- Completes the sphere of a ball-shaped turret at each side, over a drive drum. The caps stand still while the band between them tilts.
- Datum: ball centre, distances outward along the tilt axis.
- The ball's outer radius is 240 mm. The tilting band ends at 120.
- Drum and cover inside: 208 mm across, up to 208 at the rim, where eight M4 button heads stand 2.2 mm higher on a 198 mm circle. The cover's middle rises to 227 at 102 mm across and to 230 at 40 mm across.
- The cover offers four M4 threads on a 172 mm circle at 209, one of them straight below the axis, and a 24 mm centring recess 3.5 mm deep from 230.
- The supporting arm comes up from below, 140 mm wide, its outer face at 191.
- Wind at 60 m/s can pull with about 300 N. Rain may enter; the drum is sealed.
- Two per turret, so 80 a year.

A shallow dome with bosses inside, 80 times a year, suits sand casting in A356. The sphere itself isn't machined, only filled, sanded and painted. The wall is 5 mm, which leaves over 2 mm above the cover's outer edge and just under 2 mm above its screw heads.

The rim stops at 121.5, a 1.5 mm seam beside the moving band. A notch 143 mm wide, up to 192.5, lets the arm in with the same 1.5 mm gap.

Four bosses, 15 mm across, reach in to the cover. The screw heads sink below the sphere and bear on 5 mm of metal. Against 300 N of suction each M4 screw takes 75 N. A central spigot, 23.9 mm across, enters the recess and sets the cap true to the ball, so the screw holes needn't do it.

The model, in build123d:

```python
"""Side cap."""

import math
from collections import namedtuple
from functools import cache
from build123d import *

EDGE = 0.5  # lead-in on turned and bored edges
PLAY = 0.025
CAST_R = 2
YOKE_OUT = 191
YOKE_DEPTH = 140
COVER_FACE = 209
COVER_TOP = 230
BALL_R, BAND_HALF, SEAM = 240, 120, 1.5
CAP_WALL = 5
CAP_GAP = 1.5
CAP_PILOT_D = 24
UP, DOWN = (Align.CENTER, Align.CENTER, Align.MIN), (Align.CENTER, Align.CENTER, Align.MAX)
PITCH = {3: 0.5, 4: 0.7, 5: 0.8, 6: 1, 8: 1.25, 10: 1, 12: 1.75, 14: 1, 20: 1.5}
CLEARANCE = {3: 3.4, 4: 4.5, 5: 5.5, 6: 6.6, 8: 9}
DRILL_POINT = 140
Holes = namedtuple("Holes", "places kind d depth through sink", defaults=(False, None))


def ring(count, d, z=0, start=0, frame=Location()):
    """Places on a bolt circle."""
    return [frame * Rot(0, 0, start + 360 * k / count) * Pos(d / 2, 0, z) for k in range(count)]


def lifted(places, by):
    return [p * Pos(0, 0, by) for p in places]


def through(places, screw, thickness, sink=None):
    """Clearance holes in a piece that lies on the tapped holes at places."""
    return Holes(lifted(places, thickness), "drill", CLEARANCE[screw], thickness, True, sink)


def drilled(holes):
    """Diameter and full-diameter depth of the drill that makes a set of holes."""
    if holes.kind == "tap":
        return round((holes.d - PITCH[holes.d]) * 10 + 0.01) / 10, holes.depth + 2 * PITCH[holes.d]
    return (round(holes.d - 0.2, 1), holes.depth + 1) if holes.kind == "ream" else (holes.d, holes.depth)


def make_holes(*sets):
    """Cuts sets of holes in the piece being built."""
    for holes in sets:
        d, depth = drilled(holes)
        with Locations(*holes.places):
            Cylinder(holes.d / 2, holes.depth, align=DOWN, mode=Mode.SUBTRACT)
            if holes.sink:
                Cylinder(holes.sink[0] / 2, holes.sink[1], align=DOWN, mode=Mode.SUBTRACT)
            if not holes.through:
                point = d / 2 / math.tan(math.radians(DRILL_POINT / 2))
                with Locations((0, 0, -depth)):
                    Cylinder(d / 2, depth, align=UP, mode=Mode.SUBTRACT)
                    Cone(0, d / 2, point, align=DOWN, mode=Mode.SUBTRACT)


def section(*corners, blends=()):
    """Half section of a round piece through corners (r, z) or (r, z, chamfer); blends (r, z, radius) round others."""
    with BuildSketch(Plane.XZ) as half:
        with BuildLine():
            Polyline(*[c[:2] for c in corners], close=True)
        make_face()
        for r, z, size in (c for c in corners if len(c) == 3):
            chamfer(half.vertices().sort_by_distance((r, z, 0))[0], size)
        for r, z, radius in blends:
            fillet(half.vertices().sort_by_distance((r, z, 0))[0], radius)
    return half.sketch


@cache
def cap_skin(rim=BAND_HALF + SEAM):
    with BuildPart() as skin:
        Sphere(BALL_R)
        split(bisect_by=Plane.XY.offset(rim))
    return skin.part


CAP_SPOTS = ring(4, 172, COVER_FACE)
CAP_PILOT_X = COVER_TOP - 3
CAP_GRIP, CAP_BOSS_D = 5, 15
CAP_HOLES = through(CAP_SPOTS, 4, 18, (8, 18 - CAP_GRIP))
CAP_NOTCH_W, CAP_NOTCH_X = YOKE_DEPTH + 2 * CAP_GAP, YOKE_OUT + CAP_GAP


@cache
def cap_room():
    with BuildPart() as room:
        with Locations(Rot(0, 0, 20)):
            Sphere(BALL_R - CAP_WALL)
        with Locations(*CAP_SPOTS):  # bosses for the screws
            Cone(CAP_BOSS_D / 2, CAP_BOSS_D / 2 + 1, BALL_R - COVER_FACE, align=UP, mode=Mode.SUBTRACT)
        with Locations((0, 0, COVER_TOP + EDGE)):  # and for the pilot that centres it on the tilt cover
            Cone(CAP_PILOT_D / 2 + 2, CAP_PILOT_D / 2 + 3, BALL_R - COVER_TOP, align=UP, mode=Mode.SUBTRACT)
        fillet([e for e in room.edges() if e.is_closed and e.center().Z > COVER_FACE + 1 and abs((e @ 0).length - BALL_R + CAP_WALL) < 0.01], CAST_R)
    return room.part


with BuildPart() as cap:
    add(cap_skin())
    add(cap_room(), mode=Mode.SUBTRACT)
    revolve(section((0, CAP_PILOT_X), (CAP_PILOT_D / 2 - 2 * PLAY, CAP_PILOT_X, EDGE), (CAP_PILOT_D / 2 - 2 * PLAY, COVER_TOP + 1), (0, COVER_TOP + 1)), Axis.Z)
    Box(BALL_R, CAP_NOTCH_W, CAP_NOTCH_X, align=(Align.MIN, Align.CENTER, Align.MIN), mode=Mode.SUBTRACT)  # where the arm comes in
    make_holes(CAP_HOLES)

result = cap.part
```
